Each front arm of a multirotor drone carries a motor pod at its outer end and six 3.4 mm motor wires inside, out of the weather. Measured from the outer end, a 30 mm round seat in the pod grips the first 45 mm, with tapered pegs, 4 mm thick at the tube's skin, from above and below at 23 mm; a lamp's 7.8 mm spigot and its leads enter from below at 59 mm; a 30 mm root clamp grips from 220 to 250 mm, with the same pegs at 235 mm; a rubber bushing pushed into the inner end guards the wires where they leave. The rotor axis stands 39 mm beyond the outer end and is loaded upward by up to 50 N at the drone's 3 g limit, and the pegs must keep it upright; 40 arms are needed a year.

Both seats are round and 30 mm, so the arm is a length of 30 mm tube; what remains to choose is wall and material. I take 6061-T6 with a 1 mm wall, which leaves a 28 mm bore for the wires and weighs about 62 g.

The lift acts 259 mm from the clamp's face: 50 × 259 = 13 N m, over 639 mm³ about 20 MPa. At the root's peg holes the section modulus falls to about 530 mm³. Even with the full moment there and a threefold peak at the hole's edge, the stress stays near 74 MPa. The rotor end sinks or rises by about 0.4 mm.

The tube is sawn to 250 mm. One jig drills both 4 mm cross holes, because any twist between them would tilt the rotor. The 8 mm lamp hole goes through the lower wall only. Ends and holes are then deburred, inside too, so that no edge cuts the wires.

The model, in build123d:

```python
"""Front arm, along z from its outer end, with +x up. ARM_TIP, POD_PEG_X and LAMP_X count from the rotor axis, negative toward the root."""

from build123d import *

ARM_D, TUBE_WALL = 30, 1
FRONT_ARM_L = 250
ARM_TIP = -39  # the tube's end in the pod
POD_PEG_X = -62
PEG_D = 4
FRONT_CLAMP_L = 30
LAMP_X = -98
LAMP_HOLE = 8  # passes the lamp's plug; the lamp's spigot fills it
LOW = (Align.CENTER, Align.CENTER, Align.MIN)
UP = (1, 0, 0)
DOWN = (-1, 0, 0)
ARM_HOLES = [(ARM_TIP - POD_PEG_X, UP, PEG_D, True), (ARM_TIP - LAMP_X, DOWN, LAMP_HOLE, False)]
FRONT_ARM_HOLES = [*ARM_HOLES, (FRONT_ARM_L - FRONT_CLAMP_L / 2, UP, PEG_D, True)]
d = ARM_D
length = FRONT_ARM_L
holes = FRONT_ARM_HOLES

with BuildPart() as piece:
    with BuildSketch():
        Circle(d / 2)
        Circle(d / 2 - TUBE_WALL, mode=Mode.SUBTRACT)
    extrude(amount=length)
    for z, way, hole, through in holes:
        with Locations(Plane((0, 0, z), z_dir=way)):
            Cylinder(hole / 2, 2 * d, align=Align.CENTER if through else LOW, mode=Mode.SUBTRACT)

result = piece.part
```
